Seven motor-driven reels pay out the lanyards and wire antennas of one satellite. Design the frame that holds spool, motor and slip ring in line; seven are needed.

Datum: mounting face z = 0, x along the spool's axis, which lies at z = 66.

- Spool: 90 mm across its rims, 49.5 long, on an 8 mm shaft.
- Motor on one side: 21.95 mm pilot, 3 long; plate 44 mm square; two M4 at y and z offsets of (-17, -17) and (17, 17) from the axis.
- Slip ring on the other side: same plate and screws.
- A 608 bearing (22 × 7 mm) carries the shaft's far end.
- Mounting: M5 at (-14, -14) and (14, 14).
- A lanyard runs from the spool toward the mounting face and past it, along y = 35, and must not be touched. It pulls with 55 N, or 110 N at stall. An antenna wire leaves along y with 2 N.
- Launch at 15 g, then vacuum.

Two walls and a floor make a U. Channel 70 wide and 90 high with 10 mm walls is not a stock size, and an extruded one would not hold its inside width closely enough for the spool. So each frame is milled from a 6061 block of 70 × 90 × 50 mm: a slot 50 wide and 80 deep runs right through it along y, and the holes follow.

The inside is 50 mm wide, which gives the spool 0.5 mm of play. The walls are 10 mm: 7 for the bearing and 3 for the shoulder behind it.

Motor pilot and bearing are nearly the same size, so one 21.99 mm bore, cut from the motor's side, passes the first wall and stops 7 mm into the second. Both seats are then in line without turning the part. An 18 mm bore runs on through the shoulder.

The frame ends at y = 25, so the lanyard passes 10 mm outside it. At stall that tips the frame with 110 N × 10 mm = 1.1 N m, which the far M5 screw, 39 mm from the edge, holds with 28 N. The floor screws go in before the spool does.

The part in build123d (millimetres):

```python
"""Reel frame."""

from build123d import *

CLEAR = {3: 3.4, 4: 4.5, 5: 5.5, 6: 6.6}  # clearance holes, ISO 273 medium
REEL_W = 70
REEL_H = 90
REEL_L = 50
REEL_WALL = 10
REEL_AXIS = 66
REEL_FEET, REEL_SCREWS, REEL_SHOULDER = [(-14, -14), (14, 14)], [(-17, -17), (17, 17)], 18
B608 = (8, 12.5, 22, 7)
REEL_SEAT = B608[2] - 0.01
CUT = Mode.SUBTRACT
BASE = (Align.CENTER, Align.CENTER, Align.MIN)
CENTRE = [(0, 0)]


def boss(d, z0, z1, at=CENTRE, mode=Mode.ADD):
    with Locations(*[(x, y, z0) for x, y in at]):
        Cylinder(d / 2, z1 - z0, align=BASE, mode=mode)


def holes(d, z0, z1, at=CENTRE):
    boss(d, z0, z1, at, CUT)


def bore(d, depth, start, along):
    """A hole that enters at start."""
    with Locations(Plane(start, z_dir=along)):
        Cylinder(d / 2, depth, align=BASE, mode=CUT)


REEL_IN = REEL_W / 2 - REEL_WALL
REEL_SECTION = [(z, s * x) for s in (1, -1) for z, x in [(0, REEL_W / 2), (REEL_H, REEL_W / 2), (REEL_H, REEL_IN), (REEL_WALL, REEL_IN)][::s]]

with BuildPart() as p:
    with BuildSketch(Plane.ZX):
        Polygon(*REEL_SECTION, align=None)
    extrude(amount=REEL_L / 2, both=True)
    bore(REEL_SEAT, REEL_W / 2 + REEL_IN + B608[3], (-REEL_W / 2, 0, REEL_AXIS), (1, 0, 0))
    bore(REEL_SHOULDER, REEL_W, (-REEL_W / 2, 0, REEL_AXIS), (1, 0, 0))
    for y, z in REEL_SCREWS:
        bore(4, REEL_W, (-REEL_W / 2, y, REEL_AXIS + z), (1, 0, 0))
    holes(CLEAR[5], 0, REEL_WALL, REEL_FEET)

result = p.part
```
